The head of a mini bike pump carries 8.3 bar while clamped on a tyre valve. From a datum on the barrel's axis, 18 mm beyond the barrel's end, valve stems enter from the front, 6 mm above (Schrader, 7.7 mm) and 6 mm below (Presta, 6 mm), into gaskets 10 mm long with 2 mm walls; behind these an oblong plunger, 12.6 by 24.6 mm with a 1.5 mm ring at each end, is driven forward with 400 N by a lever, 13.2 mm wide, on a 3 mm pin 15 mm behind the axis. The 22 mm barrel offers an M20 x 1 thread to 8.5 mm depth and a 20.2 mm sealing land at 1 to 3.2 mm for a 17.5 x 1.5 mm O-ring, and the head also houses a check valve (13 mm body reaching 11.3 mm in, 5 mm ball lifting 1 mm, 3.25 mm spring) and holds a dust cap's 2 mm bar, 13 mm in front and 16.3 mm below; 200,000 a year.

One piece has to carry the clamp's 400 N from the lever's pin to the front wall, so I mould body, front and cheeks together in glass-filled nylon (PA6-GF30). Gaskets and plunger go in from the lever's side.

The chamber is drafted by 0.5° and widens to 13.5 mm at its mouth, which lets the plunger's rings pass the pin's holes uncut. Further in, the front ring crosses the 2.2 mm air passage while squeezed by 0.3 mm, and a sharp edge there could nick it. So the passage's edge is rounded by 0.3 mm, as deep as the ring can bulge into it. No core could mould that rounding and still draw out, so it is cut in an operation of its own after moulding, from the lever's side, and deburred before the plunger goes in. The cheeks are about 2.2 mm thick at the pin's holes: 200 / (3 × 2.2) = 30 MPa of bearing. The ports are 0.8 mm wider than their stems, in a 2 mm wall.

Below, a 13 mm pocket takes the valve. A post in it centres the spring and stops the ball after 1 mm. The thread and the O-ring's groove are turned after moulding, so no parting line crosses the seal. Dimpled pads, 23 mm from face to face, give the fingers a hold, and a slotted hook takes the dust cap's bar.

The model, in FreeCAD:

```python
"""Head. Body, port cover and lever cheeks in one moulding."""

import FreeCAD as App
import Part
from FreeCAD import Vector
import math

BARREL_D = 22
BARREL_M = 20
GLAND_L = 3.2
GLAND_LEAD = 1
GLAND_FLOOR = 17.8  # floor of the O-ring's groove, turned so that no parting line crosses it
HEAD_TOP, FRONT, COLLAR_Z, PIN_X, PIN_D = 14.5, -22, -18, 15, 3
CHEEK = [(17.3, 15), (22, -2.5), (15.8, -10), (14.4, -15)]
PANEL = [(-16.5, 15), (-11, 1), (-8.5, 5.5), (5.2, 5.5), (8.2, 1), (14, 15), (2, 15), (6, 6.8), (-9, 6.8), (-7, 15)]
PAD_W, PAD_TOP, PAD_Y, DOT_PITCH = 14, -1, 11.6, 1.5
HOOK_X = -13
HOOK_Z = -16.3
HOOK_HALF = 2
BAR_D = 2
HEAD_HALF, PORT_Z = 9, 6
SCHRADER, PRESTA = 7.7, 6  # valve stems: Schrader 8V1 and Presta
PORTS = [(PORT_Z, SCHRADER), (-PORT_Z, PRESTA)]
PORT_PLAY, PORT_LEAD, WALL, AIR_D, AIR_X = 0.8, 0.7, 2, 2.2, 2.9
AIR_ROUND = 0.3  # as deep as the plunger's front ring can bulge into the air passage
CHAMBER_R, MOUTH_R, PIN_PLAY = 6.3, 6.75, 0.2
SPIGOT_L = 8.5
POCKET_D = 13
POCKET_L = 11.5
GASKET_L = 10
GASKET_WALL = 2
CAM_LOW = 4.5
SPIGOT_END, GASKET_X = COLLAR_Z - SPIGOT_L, FRONT + WALL
PLUNGER_X, PLUNGER_END = GASKET_X + GASKET_L, PIN_X - CAM_LOW
NOSE_IN = 0.8
BALL_D = 5
CHECK_LIFT, CHECK_Z = 1, BALL_D / math.sqrt(2)
CHECK_SPRING = (3.25, 0.25, 7, 6.8)

X, Y, Z = Vector(1, 0, 0), Vector(0, 1, 0), Vector(0, 0, 1)


def pair(feature):
    """A feature and its twin on the far side."""
    return feature.fuse(feature.mirror(Vector(0, 0, 0), Y))


def prism(points, direction):
    """A closed polygon, extruded."""
    return Part.Face(Part.makePolygon(points + points[:1])).extrude(direction)


def turned(*points):
    """A profile of (radius, z), revolved about Z."""
    profile = [Vector(r, 0, z) for r, z in points]
    return Part.Face(Part.makePolygon(profile + profile[:1])).revolve(Vector(0, 0, 0), Z, 360)


def rounded(corners, y, inset=0):
    """A convex outline of (x, z, radius) corners, moved in by inset."""
    bends = []
    for i, (x, z, radius) in enumerate(corners):
        corner = Vector(x, y, z)
        last, following = corners[i - 1], corners[(i + 1) % len(corners)]
        before = (Vector(last[0], y, last[1]) - corner).normalize()
        after = (Vector(following[0], y, following[1]) - corner).normalize()
        middle = (before + after).normalize()
        half = before.getAngle(middle)
        centre = corner + middle * (max(radius, inset) / math.sin(half))
        r = max(radius - inset, 0)
        bends.append((
            centre + (before * math.cos(half) - middle) * (r / math.sin(half)),
            centre - middle * r,
            centre + (after * math.cos(half) - middle) * (r / math.sin(half)),
        ))
    edges = []
    for i, (start, mid, stop) in enumerate(bends):
        edges.append(Part.makeLine(bends[i - 1][2], start))
        if corners[i][2] > 0:
            edges.append(Part.Arc(start, mid, stop).toShape())
    return Part.Wire(edges)


def drafted(corners):
    """An outline extruded both ways from the middle, with 1 degree of draft."""
    depth = HEAD_HALF + 1
    inset = depth * math.tan(math.radians(1))
    sections = [rounded(corners, -depth, inset), rounded(corners, 0), rounded(corners, depth, inset)]
    return Part.makeLoft(sections, True, True)


def obround(radius, x0, x1, taper=0):
    """The outline round both ports, from x0 to x1."""
    sections = []
    for x, r in ((x0, radius), (x1, radius - abs(x1 - x0) * math.tan(math.radians(taper)))):
        a, b = Vector(x, r, PORT_Z), Vector(x, -r, PORT_Z)
        c, d = Vector(x, -r, -PORT_Z), Vector(x, r, -PORT_Z)
        sections.append(Part.Wire([
            Part.Arc(a, Vector(x, 0, PORT_Z + r), b).toShape(),
            Part.makeLine(b, c),
            Part.Arc(c, Vector(x, 0, -PORT_Z - r), d).toShape(),
            Part.makeLine(d, a),
        ]))
    return Part.makeLoft(sections, True, True)


def head_bar(inset=0):
    """The head's rounded section along X, roofed for draft."""
    y, z = HEAD_HALF - inset, HEAD_TOP - inset
    section = [(0, -z), (y, 0.2 - z), (y, z - 0.2), (0, z), (-y, z - 0.2), (-y, 0.2 - z)]
    bar = prism([Vector(-30, *point) for point in section], X * 60)
    corners = [e for e in bar.Edges if abs(e.CenterOfMass.x) < 1 and abs(e.CenterOfMass.y) > 1]
    return bar.makeFillet(3 - inset, corners)


def pad_outline(y, inset):
    half = PAD_W / 2 - inset
    centre = Vector(0, -y, -HEAD_TOP)
    ellipse = Part.Ellipse(centre + Z * (HEAD_TOP + PAD_TOP - inset), centre + X * half, centre)
    arc = Part.ArcOfEllipse(ellipse, -math.pi / 2, math.pi / 2).toShape()
    return Part.Wire([arc, Part.makeLine(centre + X * half, centre - X * half)])


def head_ports():
    """Both ports, with a lead-in for the stem."""
    ports = []
    for z, stem in PORTS:
        r = (stem + PORT_PLAY) / 2
        mouth = turned((0, 0), (r + PORT_LEAD, 0), (r, PORT_LEAD), (r, WALL), (0, WALL))
        ports.append(mouth.rotated(Vector(0, 0, 0), Y, 90).translated(Vector(FRONT, 0, z)))
    return Part.makeCompound(ports)


def head_chamber():
    """A pocket for each gasket, the plunger's bore, and a wider mouth that lets the rings pass the pin's holes."""
    chamber = obround(CHAMBER_R, PLUNGER_X + NOSE_IN, PIN_X, taper=-0.5)
    rooms = [
        obround(MOUTH_R, PLUNGER_END + 1, 30, taper=-0.5),
        obround(MOUTH_R, PLUNGER_END + 1, PLUNGER_END - 1, taper=15),
    ]
    flare = math.tan(math.radians(0.5))
    length = GASKET_L + NOSE_IN
    for z, stem in PORTS:
        r = stem / 2 + GASKET_WALL
        rooms.append(Part.makeCone(r, r + length * flare, length, Vector(GASKET_X, 0, z), X))
    length = WALL + GASKET_L + NOSE_IN
    # vents the room in front of the plunger
    vent = Part.makeCone(0.75, 0.75 + length * flare, length, Vector(FRONT, 4.6, -0.6), X)
    return chamber.multiFuse(rooms + [vent])


def head_pocket():
    """Room for the check valve, round a post for its spring, and the passage up to the plunger."""
    r, post = POCKET_D / 2, CHECK_Z + BALL_D / 2 + CHECK_LIFT
    pocket = turned((0, 0), (r + 0.45, 0), (r + 0.1, 1), (r, POCKET_L),
                    (CHECK_SPRING[0] / 2 - CHECK_SPRING[1], POCKET_L), (1.1, post), (0, post))
    passage = Part.makeCylinder(AIR_D / 2, 3, Vector(AIR_X, 0, POCKET_L))
    return pocket.fuse(passage).translated(Vector(0, 0, SPIGOT_END))


out, m, floor, end = BARREL_D / 2, BARREL_M / 2, GLAND_FLOOR / 2, SPIGOT_END
panel = prism([Vector(x, -HEAD_HALF - 1, z) for x, z in PANEL], Y * 2 * (HEAD_HALF + 1)).cut(head_bar(0.6))

# Finger pad: a rim round a dimpled field
side = Part.makeLoft([pad_outline(6, 0), pad_outline(PAD_Y, 0.4)], True)
field = Part.Face(pad_outline(PAD_Y - 0.7, 1.3)).extrude(-Y)
dots = [
    ((i - (count - 1) / 2) * DOT_PITCH, 1 - HEAD_TOP + row * DOT_PITCH)
    for row, count in enumerate((6, 6, 6, 6, 4, 4, 4, 2))
    for i in range(count)
]
dimples = [Part.makeCylinder(0.4, 1, Vector(x, 1.1 - PAD_Y, z), -Y) for x, z in dots]

# Notch between the ports, and a ring round the pin
notch_outline = rounded([(FRONT, -5, 0), (FRONT + 8, 0, 1), (FRONT, 5, 0)], 1 - HEAD_HALF)
notch = Part.Face(notch_outline).extrude(Y * -2)
ring_centre = Vector(PIN_X, 0.5 - HEAD_HALF, 0)
ring = Part.makeCylinder(3.6, 1, ring_centre, -Y).cut(Part.makeCylinder(2.6, 1, ring_centre, -Y))
hollows = field.multiFuse(dimples + [notch, ring])

# Side view: the cheeks, and the foot below them
cheeks = drafted([
    (FRONT + 2.5, -15, 0), (FRONT, -12, 0), (FRONT, 15, 0), (*CHEEK[0], 3), (*CHEEK[1], 6), (35 / 3, -15, 0),
])
foot = drafted([(0, -16, 0), (14.12, -16, 0), (17.2, -5, 0), (0, -5, 0)])
plan = prism(
    [
        Vector(x, y, -20)
        for x, y in [(FRONT - 1, -5.6), (FRONT + 3, -10.2), (30, -10.2), (30, 10.2), (FRONT + 3, 10.2), (FRONT - 1, 5.6)]
    ],
    Z * 40,
)

# Collar, with its ring groove and threaded spigot
collar = turned((0, end), (m - 0.7, end), (m, end + 0.7), (m, COLLAR_Z - GLAND_L), (floor, COLLAR_Z - GLAND_L),
                (floor, COLLAR_Z - GLAND_LEAD), (m, COLLAR_Z - GLAND_LEAD), (m, COLLAR_Z), (out, COLLAR_Z),
                (out, -HEAD_TOP + 0.5), (HEAD_HALF - 0.5, -2), (0, -2))

# Hook for the dust cap's bar
hook_w, slot_w = 2 * HOOK_HALF, 2 * (HOOK_HALF + 1)
hook = (
    Part.makeCylinder(2.1, hook_w, Vector(HOOK_X, -hook_w / 2, HOOK_Z), Y)
    .fuse(Part.makeBox(5, hook_w, 3, Vector(HOOK_X + 1.6 - 2.5, -hook_w / 2, HOOK_Z + 1 - 1.5)))
    .cut(Part.makeCylinder(BAR_D / 2 + 0.1, slot_w, Vector(HOOK_X, -slot_w / 2, HOOK_Z), Y))
    .cut(Part.makeBox(4, slot_w, 0.6 * BAR_D, Vector(HOOK_X - 4, -slot_w / 2, HOOK_Z - 0.3 * BAR_D)))
)

pin_hole = Part.makeCylinder((PIN_D + PIN_PLAY) / 2, 2 * HEAD_HALF, Vector(PIN_X, -HEAD_HALF, 0), Y)

head = (
    head_bar()
    .common(cheeks.fuse(foot))
    .common(plan)
    .cut(panel)
    .fuse(collar)
    .fuse(hook)
    .fuse(pair(side))
    .cut(pair(hollows))
    .cut(head_chamber())
    .cut(head_pocket())
    .cut(head_ports())
    .cut(pin_hole)
    .removeSplitter()
)

# The plunger's front ring crosses the air passage's upper edge, which is rounded after moulding
air_point = Vector(AIR_X, 0, -PORT_Z - CHAMBER_R)
air_edge = min(head.Edges, key=lambda edge: edge.CenterOfMass.distanceToPoint(air_point))
result = head.makeFillet(AIR_ROUND, [air_edge])
Part.show(result)
```
